When a small lift reaches the bottom of its travel, something must stop its table 27 mm above the flanges of the two bushings that guide it. The stop sits on the lift's 16 mm ground guide rod, directly under the table, and travels with it. It must stay up there without touching the bushing until the end. The flange is 37 mm square, with four M4 screw heads, 7 mm across, standing on it 19 mm from the rod's axis. The lift arrives at up to 40 mm/s and presses with up to 140 N, perhaps on one rod only. It works beside open wafers, so the stop must not chip or need grease. There are two lifts with two rods each, in 40 machines a year: 160 stops.

I turn a sleeve from acetal rod, 27 mm long, so that its length alone sets the stopping height. Acetal lands more softly than metal, does not mark the bushing and runs dry.

It holds itself. The bore is reamed to 15.9 mm, 0.1 under the rod. That stretches it by 0.1 / 15.9 = 0.6%, or about 18 MPa, which acetal stands. The grip will relax with time, but it only has to carry the sleeve's own 10 g. No screw or groove weakens the ground rod.

The outside is 24 mm. The nearest screw head begins 15.5 mm from the axis, so the 12 mm radius lands on the flat flange with 3.5 mm to spare. If one sleeve takes all 140 N, the pressure is 140 / 250 = 0.6 MPa.

The part in OpenSCAD (millimetres):

```openscad
// Stop sleeve.

$fn = 96;

eps = 0.01;

overrun = 2;
elevator_travel = [-268, overrun];  // the table's way down and up from table_z

rod_d = 16;
bushing_z = [-52, 18];
table_z = [313, 323];
sleeve_l = table_z[0] + elevator_travel[0] - bushing_z[1];
sleeve_press = 0.1;
outer = 24;
inner = rod_d - sleeve_press;
height = sleeve_l;

difference() {
    cylinder(d = outer, h = height);
    translate([0, 0, -eps])
        cylinder(d = inner, h = height + 2 * eps);
}
```
